Six supports carry and level the deck of a pipetting robot, a 10 mm aluminium plate with an M16 x 1.5 thread over each support, its underside 15 mm above a coated worktop. Each must raise or lower its corner by half a millimetre from the side with an open spanner, and then be locked by an M4 screw, with a head 7.6 mm wide and 2.2 mm high, that passes down through it into the frame and may not stand above the deck. The worst load on one is 600 N, when all eight tips jam while being pressed on; the yearly need is 360.

One turned piece can be foot, adjusting screw and clamp sleeve together. Its thread runs in the deck, so turning it lifts the plate 1.5 mm a turn, or 0.25 mm for each flat of a hexagon.

The foot is 6 mm high and 24 mm across flats. It spreads the load on the worktop, and 9 mm of air above it lets the spanner in. A relief 13.6 mm in diameter ends the thread cleanly. The jack is 22 mm tall, so its top lies 3 mm below the deck's surface and the locking screw's head stays 0.8 mm under it.

That leaves 7 mm of the jack in the deck, 6 mm of it full thread. At 600 N the shear there is about 3 MPa, and the relief sees 5 MPa. Aluminium 6061 is ample.

The locking screw passes a 5.5 mm bore and clamps the jack on the worktop, so it can't turn. The part is threaded from one end and faced from the other, then the hexagon is milled.

CAD program (CadQuery, mm):

```python
"""Deck jack. Turned by its hexagon to level the deck, then locked by the screw through it."""

import math
import cadquery as cq

JACK_H = 22
JACK_THREAD = (16, 1.5)
JACK_HEX = 24


def spanner_flats(across, height, count):
    """The ring to cut away around a prism with this many flats."""
    corners = across / math.cos(math.pi / count)
    return cq.Workplane("XY").circle(across).polygon(count, corners).extrude(height)


def turned(*corners):
    """A body of revolution about z, from (diameter, z) corners."""
    return cq.Workplane("XZ").polyline([(d / 2, z) for d, z in corners]).close().revolve(360, (0, 0), (0, 1))


d = JACK_THREAD[0]
jack = (
    turned((0, 0), (27, 0), (28, 0.5), (28, 5.5), (27, 6), (d - 2.4, 6), (d - 2.4, 9), (d, 9), (d, JACK_H - 1), (d - 2, JACK_H), (0, JACK_H))
    .faces(">Z").workplane(origin=(0, 0, JACK_H)).hole(5.5)
    .cut(spanner_flats(JACK_HEX, 6, 6))
)

result = jack
```
